- Lets an M12 bolt be tightened across a hollow section without squashing it.
- Section: 30 × 30 × 3 mm. Datum: outer face of the wall on the nut or head side.
- That wall has an 18.5 mm hole. The far wall has a 13 mm hole; its inner face lies 27 mm from the datum.
- The nut or bolt head, 18 mm across flats, sits at the datum.
- Bolt preload 25 kN, held through shocks.
- The part goes in after the section is painted.
- Outdoors. 3,600 pieces a year.

The preload should run from the nut straight to the far wall. A sleeve that drops in through the larger hole and stands on the inside of that wall does this, with no welding inside the tube.

Its length is 28 mm, cut within 0.2 mm. With 27 mm its end would come level with the outer face only in a section of exact size. But a rolled section may be 0.5 mm oversize with a wall 0.3 mm thin, and a 27 mm sleeve would then end 0.8 mm below the face: the nut's corners would catch the rim of the 18.5 mm hole, press the wall in and lose preload as it settles. At 28 mm the sleeve is never short. It stands 1 mm proud in a section of exact size and up to 2 mm in the smallest, and the nut or head sits that much further out. The bolts allow this, as even then they leave at least 15 mm for a lock nut 14.4 mm high. The outside is 18 mm: it passes the 18.5 mm hole and matches the nut's flats. The 13 mm bore clears the bolt.

The 2.5 mm wall has 122 mm² of section, so 25 kN presses it with 205 MPa, which S355 bears. All of this is stock tube, and the only operations are a square saw cut and deburring in the tumbler, as a burr would catch in the hole or flatten under the nut. Zinc plating protects it, as it goes into a finished frame.

CAD program (CadQuery, mm):

```python
"""Crush sleeve M12."""

import cadquery as cq

SQUARE = (30, 30, 3)  # hangers, posts, uprights and bridges
SQ = SQUARE[0]
CRUSH = {10: (16, 2.5), 12: (18, 2.5)}
CRUSH_PROUD = 1  # keeps the sleeve from ending below the face of an oversize section with a thin wall
CRUSH_L = SQ - SQUARE[2] + CRUSH_PROUD


def crush_sleeve(thread, length=CRUSH_L):
    outside, wall = CRUSH[thread]
    return (
        cq.Workplane("XY")
        .circle(outside / 2)
        .circle(outside / 2 - wall)
        .extrude(length)
    )


result = crush_sleeve(12)
```
